When a pool cleaner is lifted out, its debris bin must empty its water through the floor. Under water the same openings must stay shut. This part does both, without a spring or the owner's help.

Interfaces, from the centre of the drain on the bin's flat underside:
- four windows, 26 mm in x by 19 mm in y, centred at x = ±19 and y = ±10.75 mm;
- two spigots at x = 0, y = ±14 mm, 5.6 mm across and 1.3 mm tall, each with a screw and a 9 mm washer;
- a steel plate begins at 27.5 mm on one side in y;
- the pool floor lies 15 mm below.

In use the bin is under slight suction, about 0.1 kPa, or up to 10 kPa if its intakes are blocked. In air it holds up to 45 mm of water. The water is chlorinated. 30,000 a year.

The pressure itself can work the valve if the flap is soft enough. I use a flat sheet of 1.5 mm silicone, held along its middle, with a free wing over each pair of windows. Silicone stays flexible in pool water, and a flat shape needs only a steel-rule die.

In air, 45 mm of water puts 0.45 kPa × 988 mm² = 0.44 N on a wing. It acts 14.5 mm from the washers' edge, and 0.44 × 14.5³/(3 × 2 × 13.8) = 16 mm, which is more than the arm and so beyond the range of this formula. But even 10 mm of water, 0.1 N, bends the wing by about 4 mm, so a full bin opens it wide. Under water the suction gives 0.1 N upward, far more than the wing weighs there.

The sheet is 72 × 49 mm, so it laps the windows by 4 mm and clears the steel plate by 3 mm. The holes are 5.8 mm, and the washers nip the sheet before they meet the spigots. With blocked intakes each window takes 4.9 N and the sheet will bulge into it; that case needs a test.

The part in CadQuery (millimetres):

```python
"""Drain flap. Held along its middle: suction shuts both wings, and the bin's water opens them in air.
The origin is the centre of its lower face; the bin's underside lies at z = DRAIN_T."""

import cadquery as cq

SPIGOT_D = 5.6    # screws through rubber tighten on a spigot
DRAIN_SCREW = 14
DRAIN_FLAP = (72, 49)
DRAIN_T = 1.5
SIDES = (1, -1)


flap = (
    cq.Workplane("XY")
    .box(*DRAIN_FLAP, DRAIN_T, centered=(True, True, False))
    .edges("|Z")
    .fillet(4)
    .pushPoints([(0, e * DRAIN_SCREW) for e in SIDES])
    .circle(SPIGOT_D / 2 + 0.1)
    .cutThruAll()
)

result = flap
```
